The floor closes a sputter coater's vacuum chamber from below. Datum: chamber axis, x right, y back.

- Above: a welded shell, Ø320 outside, Ø315 inside; three heater posts with M6 studs on R55 at 90, 210 and 330°.
- Below: a deck, open over Ø250 and round the feedthroughs, with six M8 screws on R155, from 0°.
- Four Ø62 rotary feedthroughs from below, at the centre and on R130 at 90, 210 and 330°. Each has a Ø10 shaft, a 24 x 2.5 O-ring in its face and four M5 screws on R26, one outward (centre: 0°).
- Welded tubes: 28 x 24 at (-63, 72), (58, 76) and (±37, -88); Ø6.35 at (95, 10). Three hoods with Ø23.8 spigots stand in the larger ones.
- An M5 earth stud underneath at (68, -28).

Screws and studs enter 8 to 9 mm. Inside 1.3e-6 mbar, outside air; baked at 120 °C. 40 a year.

Air presses on this plate over the shell's Ø315 bore, and 26 screws and studs enter it without letting air through. Both set its thickness of 16 mm.

As a plain supported disc it sees 1.24 x 0.101 x (157.5 / 16)² = 12 MPa. Even three times that at a hole's edge is harmless for 304. The threads ask for more: the M8 drill runs 11.9 mm deep, so a 10 mm plate would be pierced. Here 4 mm stays closed above it, and every other thread is blind too.

The disc is Ø348, turned from plate, with a raised lip Ø314.2 and 2 mm high. The lip centres the shell and, at 2.1 mm wide, melts together with the shell's thin edge when welded.

The shaft holes are Ø12, 1 mm clear all round. The larger tubes sit in recesses 12 mm deep under a 4 mm shoulder, with a Ø24 way through for the hoods. Holes are milled and drilled after turning. The welded 304 is electropolished for the vacuum.

The model, in CadQuery:

```python
"""Chamber floor."""

import math

import cadquery as cq

PITCH = {3: 0.5, 4: 0.7, 5: 0.8, 6: 1, 8: 1.25, 10: 1.5, 12: 1.75}
CORE = {3: 2.5, 4: 3.3, 5: 4.2, 6: 5, 8: 6.8, 10: 8.5, 12: 10.2}
KF = {16: (30, 17.2, 20, 16), 25: (40, 26.2, 28, 24), 40: (55, 41.2, 44.5, 40)}  # ISO 2861: outside, recess, tube, bore
SOCKET, SLIP = 4, 0.1  # shoulder left above a larger tube's recess, and the tube's play in it
ROLLED_SLIP = 0.8
SHELL_D = 320
WALL = 2.5
RIM_D = 348
FLOOR_T = 16
SHELL_BORE = SHELL_D - 2 * WALL
PILOT_H = 2
FLOOR_BOLT_R = 155
FLOOR_PORTS = {"rough": (-63, 72), "ion": (58, 76), "pirani": (-37, -88), "heater": (37, -88)}
GAS_PORT = (95, 10)
GAS_SOCKET = 6.4
FLOOR_EARTH = (68, -28)
EARTH_THREAD = 10.5
GUN_TURNS = (30, 150, 270)
SHAFT_D = 10
SHAFT_CLEAR = SHAFT_D + 2
SPINDLE_BOLT_R = 26
HEATER_POST_R = 55
SHUTTER_R = 130
SHUTTER_LEAD = 60


def polar(r, count, start=0, centre=(0, 0)):
    """Points evenly spaced on a circle, the first at the start angle."""
    angles = [math.radians(start + 360 * i / count) for i in range(count)]
    return [(centre[0] + r * math.cos(a), centre[1] + r * math.sin(a)) for a in angles]


def bore(body, points, d, z0, z1):
    return body.cut(cq.Workplane("XY", origin=(0, 0, z0)).pushPoints(points).circle(d / 2).extrude(z1 - z0))


def tapped(body, points, d, z, depth):
    """A blind thread from the face at z, downward if depth is positive; the drill runs on 1.5 pitches."""
    body = bore(body, points, d, z, z - depth)
    return bore(body, points, CORE[d], z, z - depth - 1.5 * PITCH[d] * (1 if depth > 0 else -1))


def spindle_spots():
    """The stage's spindle, then the shutters', each with its turn."""
    turns = [turn + SHUTTER_LEAD for turn in GUN_TURNS]
    return [((0, 0), 0), *[(polar(SHUTTER_R, 1, turn)[0], turn) for turn in turns]]


floor = cq.Workplane("XY").circle(RIM_D / 2).extrude(FLOOR_T).faces(">Z").edges().chamfer(1.5)
lip = (
    cq.Workplane("XY", origin=(0, 0, FLOOR_T))
    .circle((SHELL_BORE - ROLLED_SLIP) / 2)
    .circle((SHELL_BORE - 2 * WALL) / 2)
    .extrude(PILOT_H)
)
floor = floor.union(lip)  # weld lip

floor = tapped(floor, polar(FLOOR_BOLT_R, 6), 8, 0, -10)

for spot, turn in spindle_spots():
    floor = bore(floor, [spot], SHAFT_CLEAR, 0, FLOOR_T)
    floor = tapped(floor, polar(SPINDLE_BOLT_R, 4, turn, spot), 5, 0, -9)

floor = tapped(floor, polar(HEATER_POST_R, 3, 90), 6, FLOOR_T, 9)

ports = list(FLOOR_PORTS.values())
floor = bore(floor, ports, KF[25][2] + SLIP, 0, FLOOR_T - SOCKET)
floor = bore(floor, ports, KF[25][3], 0, FLOOR_T)

floor = bore(floor, [GAS_PORT], GAS_SOCKET, 0, FLOOR_T)
floor = tapped(floor, [FLOOR_EARTH], 5, 0, -EARTH_THREAD)

result = floor
```
